- Right-hand wall of the housing behind a laser cutter's carriage. It covers a servo motor and cables.
- Datum: y backward from the gantry's middle, z from the floor.
- Fixed to a flat face with M5 threads at (y −128, z 1200) and (−70, 1150).
- In front, a removable cover ends at y −155, with its top at z 1460.
- The housing's roof and back are one bent sheet, outside at z 1460 and y 285, outer bend radius 40. It is joined to this wall along that edge.
- The carriage's top is at z 1110. The wall must stay above it.
- A cable bundle lies still within y 170 to 260 and below z 1160, and the wall travels over it.
- The 750 W motor stands at y −40 to 40, z 1251 to 1366, and needs air.
- Dusty shop; acceleration up to 20 m/s².
- Yearly need: 200.

This wall carries only the housing's own sheets, so it stays a flat 2 mm DC01 sheet, laser-cut and powder-coated after welding to the roof. It spans y −155 to 285 and z 1115 to 1460, which leaves 5 mm over the carriage. The upper rear corner has the roof's 40 mm radius, so the seam follows one line.

The cable bundle decides the lower edge. A notch from y 159 to 271, open below and reaching up to z 1190, passes over it with 30 mm above and about 11 mm at each side. Eight-millimetre corners keep the notch from starting cracks. The strip behind it stays, and the back sheet supports it.

For the motor there are 24 slots of 40 x 6, three across and eight high, between z 1238 and 1342. That is level with the motor's body, where the heat leaves. Two 5.5 mm holes take the fixing screws.

The part in build123d (millimetres):

```python
"""Housing side right."""

from functools import cache
from build123d import *

RIGHT = (1, 0, 0)
UNDER_Z = (Align.CENTER, Align.CENTER, Align.MAX)
CLEAR = {3: 3.4, 4: 4.5, 5: 5.5, 6: 6.6, 8: 9, 10: 11}
SKIN = 2
SADDLE_FRONT = -155
HOUSING_SCREWS = [(-128, 1200), (-70, 1150)]
Z_COVER_Z = (912, 1460)
HOUSING_LOW, HOUSING_BACK, HOUSING_R = 1115, 285, 40
HOUSING_WAY_HALF, HOUSING_WAY_TOP = 56, {"left": 1360, "right": 1190}
X_CHAIN_Y = 215


def outline(plane, corners):
    """A closed outline on a plane; a third number rounds that corner."""
    with BuildSketch(plane) as sketch:
        with BuildLine():
            Polyline(*[corner[:2] for corner in corners], close=True)
        make_face()
        for x, y, *radius in corners:
            if radius:
                fillet(sketch.vertices().sort_by_distance((x, y, 0))[0], radius[0])
    return sketch.sketch


def along_x(corners, x0, x1, mode=Mode.ADD):
    """Extrudes an outline of (y, z) corners."""
    extrude(outline(Plane.YZ.offset(x0), corners), x1 - x0, dir=RIGHT, mode=mode)


def rect(u0, u1, v0, v1, *radius):
    return [(u0, v0, *radius), (u1, v0, *radius), (u1, v1, *radius), (u0, v1, *radius)]


def seats(points, way, frame=Location()):
    """Places on a face whose outward normal is way."""
    return [frame * Plane(point, z_dir=way).location for point in points]


def drill(points, way, d, depth):
    with Locations(*seats(points, way)):
        Cylinder(d / 2, depth, align=UNDER_Z, mode=Mode.SUBTRACT)


def slots(plane, points, length, width, depth, angle=0):
    with BuildSketch(plane) as sketch:
        with Locations(*points):
            SlotOverall(length, width, rotation=angle)
    extrude(sketch.sketch, -depth, mode=Mode.SUBTRACT)


def row(length, pitch):
    """Evenly pitched places, centred on a length."""
    count = int((length - 20) // pitch) + 1
    return [(k - (count - 1) / 2) * pitch for k in range(count)]


def housing_side(hand):
    """A side wall of the housing; on the right, its notch passes over the cable bundle."""
    top = Z_COVER_Z[1]
    with BuildPart() as side:
        along_x([(SADDLE_FRONT, HOUSING_LOW), (HOUSING_BACK, HOUSING_LOW), (HOUSING_BACK, top, HOUSING_R), (SADDLE_FRONT, top)], -SKIN / 2, SKIN / 2)
        drill([(SKIN / 2, y, z) for y, z in HOUSING_SCREWS], RIGHT, CLEAR[5], SKIN)
        slots(Plane.YZ.offset(SKIN / 2), [(y + 30, z + 1290) for y in row(150, 50) for z in row(120, 14)], 40, 6, SKIN)
        along_x(rect(X_CHAIN_Y - HOUSING_WAY_HALF, X_CHAIN_Y + HOUSING_WAY_HALF, HOUSING_LOW - 20, HOUSING_WAY_TOP[hand], 8), -SKIN, SKIN, Mode.SUBTRACT)
    return side.part


@cache
def make_housing_side_right():
    return housing_side("right")


result = make_housing_side_right()
```
